- Stops a joint pin from turning in its plates.
- The pin is 25 mm thick. Where it stands out of the plate it has two flats, 18 mm across and 6 mm long.
- A 36 mm round cap, screwed to the pin's end, lies over the flats and must also hold this part down.
- The plate is 15 mm thick and can take one M8 thread, 40 mm from the pin's axis.
- Torque to hold: 70 N m, either way, slowly reversing. A degree or two of play does no harm.
- Outdoors; 300 a year.

The torque goes from the flats to one screw, so the part is a short lever round both. It is laser-cut from 6 mm S355, as thick as the flats are long, and zinc plated.

At 40 mm the screw sees 70 / 0.040 = 1.75 kN, little for an M8. The outline is 22 mm in radius round the pin and 11 mm round the screw.

The opening is 18.4 mm across the flats, which allows the pin about 1.3° each way and lets the keeper drop on after plating. Lengthwise it is 27 mm, 1 mm clear of the pin at each end, with 3 mm corners to keep cracks from starting. The 36 mm cap still covers its rim by 4.5 mm.

CAD program (build123d, mm):

```python
"""Link keeper."""

import math
from functools import cache
from build123d import *

CLEAR = {3: 3.2, 4: 4.5, 5: 5.5, 6: 6.6, 8: 9, 10: 11, 12: 13.5, 16: 17.5}  # ISO 273 medium, but fine for M3
LINK_KEEPER = (44, 40, 18, 8, 6)
FLATS_PLAY = 0.4
FLATS_HOLE = (27, 3)


def polar(centre, radius, angle):
    return centre[0] + radius * math.cos(math.radians(angle)), centre[1] + radius * math.sin(math.radians(angle))


def lever(length, big, small):
    """A face round two bosses, the big one at the origin and the small one along x."""
    slope = math.degrees(math.acos((big - small) / length))
    with BuildSketch() as sketch:
        with BuildLine():
            ThreePointArc(polar((0, 0), big, slope), (-big, 0), polar((0, 0), big, -slope))
            ThreePointArc(polar((length, 0), small, slope), (length + small, 0), polar((length, 0), small, -slope))
            for side in (slope, -slope):
                Line(polar((0, 0), big, side), polar((length, 0), small, side))
        make_face()
    face = sketch.face()
    return face if face.normal_at().Z > 0 else -face


def drill(points, diameter):
    """Through holes along z in the piece being built."""
    with Locations(*[tuple(p) for p in points]):
        Hole(diameter / 2)


@cache
def make_link_keeper():
    diameter, tail, flats, screw, thickness = LINK_KEEPER
    with BuildPart() as plate:
        extrude(lever(tail, diameter / 2, screw + 3), thickness)
        with BuildSketch() as opening:
            Circle(FLATS_HOLE[0] / 2)
            Rectangle(diameter, flats + FLATS_PLAY, mode=Mode.INTERSECT)
            fillet(opening.vertices().filter_by(lambda v: abs(v.Y) > flats / 2), FLATS_HOLE[1])
        extrude(amount=thickness, mode=Mode.SUBTRACT)
        drill([(tail, 0)], CLEAR[screw])
    return plate.part


result = make_link_keeper()
```
